Front cover of a floor sweeper, over two brush drives and under a pull handle.

Datum: floor under the drive axle, x forward, y left, z up, mm.

- Brush hubs: radius 70, centred at x 291, y ±200.5, tops at z 83. Their motors reach z 181.
- Handle grip: 38 across, y ±140, axis at x 304, z 170, reached from the front.
- A steel shelf, top at z 145, supports the middle. Its lugs end at x 377.4.
- Two charging contacts on the front face, centred at z 108 and 135, each with two M3 screws 20 apart.
- The drum cover takes over behind x 188. From z 198 up, its wall, radius 325, runs on over this cover and holds it by six M4 screws, in two ABS blocks glued on top.
- Rolling cans need 85 of height over the middle 150 of the front.
- Takes light knocks.
- 300 a year; no two-part mould of this size.

A double-curved cover this wide, without a two-part mould, is a thermoforming. I use ABS, which takes knocks and paint, over a raised tool with 1.5° of draft. The 3 mm wall is what forming leaves: the sheet grows to about twice its area, so it starts 6 mm thick, and is blown up before the tool rises so that it thins evenly.

Two lobes of radius 111 mm, joined by a straight front, clear the brush hubs by about 12 mm. They rise to z 197, over the motors, and their flat tops take the glued blocks. Between them a recess 306 mm wide at its floor, open to the front, takes the grip with 13 mm at each end. Its floor is at z 148, so its underside rests on the shelf and the grip clears it by 3 mm. The front face passes just ahead of the shelf's lugs, which then back it in a knock.

The rim is at z 75. A routed notch, 16 mm high and about 165 mm wide at its top, gives the cans 91 mm. Four 3.4 mm holes take the contact screws. Edge radii of 6 mm help the sheet to stretch evenly.

The model, in CadQuery:

```python
"""Nose. z = 0 is its rim, 75 mm above the floor; x and y are the brief's."""

import math
import cadquery as cq

ABS_T = 3
CLEAR = {3: 3.4, 4: 4.5, 5: 5.5, 6: 6.6, 8: 8.4}  # clearance holes
NOSE_Z, NOSE_H, NOSE_BACK, NOSE_EDGE_R = 75, 122, 188, 6
LOBE_X, LOBE_Y, LOBE_R = 272, 183, 111
DRAFT = 1.5  # of the formed covers
RECESS_W, RECESS_H, RECESS_R = 312, 73, 4
NOTCH_TOP_W, NOTCH_H, NOTCH_ANGLE, NOTCH_R = 172, 16, 25, 16
CONTACT_PITCH = 27
CONTACT_Z = 121.5
CONTACT_SCREWS = 20


def tan(degrees):
    return math.tan(math.radians(degrees))


CONTACT_FRAME = cq.Plane(
    origin=(LOBE_X + LOBE_R - (CONTACT_Z - NOSE_Z) * tan(DRAFT), 0, CONTACT_Z - NOSE_Z),
    xDir=(0, 1, 0),
    normal=(1, 0, tan(DRAFT)),
)


def trapezoid_bar(x, length, z, height, bottom_w, top_w):
    """A bar along x with an upright trapezoid as its section."""
    return (
        cq.Workplane("YZ", origin=(x, 0, 0))
        .polyline([(-bottom_w / 2, z), (bottom_w / 2, z), (top_w / 2, z + height), (-top_w / 2, z + height)])
        .close()
        .extrude(length)
    )


def nose_body(inset, below=0):
    """The nose as a solid, smaller all round by inset and longer at the rim by below."""
    top = NOSE_H - inset
    rim_d = 2 * (LOBE_R - inset + below * tan(DRAFT))
    top_d = 2 * (LOBE_R - inset - top * tan(DRAFT))
    body = (
        cq.Workplane("XY", origin=(LOBE_X, 0, -below))
        .slot2D(2 * LOBE_Y + rim_d, rim_d, 90)
        .workplane(offset=top + below)
        .slot2D(2 * LOBE_Y + top_d, top_d, 90)
        .loft(combine=True)
    )

    recess_w = RECESS_W + 2 * inset
    recess = (
        trapezoid_bar(0, 2 * LOBE_X, RECESS_H - inset, NOSE_H, recess_w - 2 * NOSE_H * tan(DRAFT), recess_w)
        .edges("|X and <Z")
        .fillet(RECESS_R + inset)
    )
    body = body.cut(recess)

    def top_or_mouth(edge):
        c = edge.Center()
        mouth = c.z > RECESS_H - inset - 1 and abs(c.x - LOBE_X) > 1 and abs(c.y) < RECESS_W / 2 + inset + 3
        return c.z > top - 0.01 or mouth

    return body.edges().filter(top_or_mouth).fillet(NOSE_EDGE_R - inset)


behind = cq.Workplane("YZ").rect(4 * LOBE_X, 4 * LOBE_X).extrude(NOSE_BACK)

# lets cans and small bottles in
notch = (
    trapezoid_bar(LOBE_X, 2 * LOBE_R, 0, NOTCH_H, NOTCH_TOP_W + 2 * NOTCH_H / tan(NOTCH_ANGLE), NOTCH_TOP_W)
    .edges("|X and >Z")
    .fillet(NOTCH_R)
)

result = (
    nose_body(0)
    .cut(nose_body(ABS_T, 1))
    .cut(behind)
    .cut(notch)
    .copyWorkplane(cq.Workplane(CONTACT_FRAME))
    .rarray(CONTACT_SCREWS, CONTACT_PITCH, 2, 2)
    .hole(CLEAR[3], 2 * ABS_T)
)
```
